Inner frame that joins a camera's sensor board to its front panel, so that both slide out of the case together. Datum: centre of the rear face, y up, z forward.
- Sensor board: 32 mm square, 1.2 mm thick, against the rear face, with 2.4 mm holes on a 28 mm square.
- Its lens holder reaches forward through the middle. At the base it is 20 mm wide, centred at y = 2.
- Case cavity: 33.4 mm square. M2 screws enter from both sides at y = 5 and -10, z = 4.8, and end 12.5 mm from the centre line.
- Front panel: 34.2 mm square, its back at z = 13.3, to be bonded on.
- The labs undo the side screws often.
- 20 a year, indoors.

This is a square tube with something in every corner and flank, which sintered PA12 gives in one build with the posts upright. It measures 32.9 mm outside, for 0.25 mm of play on each side in the cavity, and its walls are 1.5 mm.

Posts 5 mm square in the corners have 1.7 mm pilot holes, 7 mm deep, for 2.2 x 6.5 mm tapping screws. These bite 5.3 mm and don't bottom.

The side screws are undone often, so they get metal threads: heat-set M2 inserts in 6 mm bosses that reach 4.5 mm inwards. Opposite bosses stay 23.9 mm apart, clear of the 20 mm lens holder.

At the front a 1.2 mm lip with a 23 x 27 mm window gives the panel a bonding face at least 2.9 mm wide.

CAD program (OpenSCAD, mm):

```openscad
// Sensor carrier. With the sensor behind it and the front cemented on, it slides out of the case once the four side screws are out.

$fn = 96;
eps = 0.01;

TAPPING_PILOT = 1.7;
INSERT_D = 3;
INSERT_BOSS = 6;
PRINT_PLAY = 0.25;  // a side
CASE_W = 37;
CASE_D = 23;
CASE_WALL = 1.8;
CASE_CORNER = 1.5;
FRONT_T = 3;
SIDE_SCREW_Y = [5, -10];
SIDE_SCREW_Z = 11.5;
SENSOR_PITCH = 28;
SENSOR_Z = 5.5;
MODULE_T = 1.2;
CARRIER_WINDOW = [23, 27];
CARRIER_CORNER = 3;
CARRIER_WALL = 1.5;
CARRIER_LIP = 1.2;
CARRIER_POST = 5;
CARRIER_PILOT = 7;
CARRIER_BOSS = 4.5;
CARRIER_Z = SENSOR_Z + MODULE_T;
CARRIER_T = CASE_D - FRONT_T - CARRIER_Z;
CAVITY_W = CASE_W - 2 * CASE_WALL;
CARRIER_W = CAVITY_W - 2 * PRINT_PLAY;

// The four corners of a square about the origin.
module grid(pitch) {
    for (i = [-1, 1], j = [-1, 1])
        translate([i * pitch / 2, j * pitch / 2]) children();
}

module rounded_rectangle(size, r) {
    offset(r = r) square([size[0] - 2 * r, size[1] - 2 * r], center = true);
}

// The carrier's flanks behind the case's countersinks, z pointing out.
module carrier_seats() {
    for (side = [-1, 1], y = SIDE_SCREW_Y)
        translate([side * CARRIER_W / 2, y, SIDE_SCREW_Z - CARRIER_Z])
            rotate([0, side * 90, 0]) children();
}

module frame() {
    difference() {
        linear_extrude(CARRIER_T)
            rounded_rectangle([CARRIER_W, CARRIER_W], CASE_CORNER);

        // inside of the walls, around the corner posts
        translate([0, 0, -eps])
            linear_extrude(CARRIER_T - CARRIER_LIP + eps)
                difference() {
                    square(CARRIER_W - 2 * CARRIER_WALL, center = true);
                    grid(CARRIER_W - CARRIER_POST)
                        rounded_rectangle([CARRIER_POST, CARRIER_POST], CASE_CORNER);
                }

        // window, within the lip that the front is bonded to
        translate([0, 0, CARRIER_T - CARRIER_LIP - eps])
            linear_extrude(CARRIER_LIP + 2 * eps)
                rounded_rectangle(CARRIER_WINDOW, CARRIER_CORNER);
    }
}

difference() {
    union() {
        frame();
        // insert bosses, rooted in the walls
        carrier_seats()
            translate([0, 0, -CARRIER_BOSS])
                cylinder(d = INSERT_BOSS, h = CARRIER_BOSS - CARRIER_WALL / 2);
    }
    carrier_seats()
        translate([0, 0, -CARRIER_BOSS - eps])
            cylinder(d = INSERT_D, h = CARRIER_BOSS + 2 * eps);
    grid(SENSOR_PITCH)
        translate([0, 0, -eps])
            cylinder(d = TAPPING_PILOT, h = CARRIER_PILOT + eps);
}
```
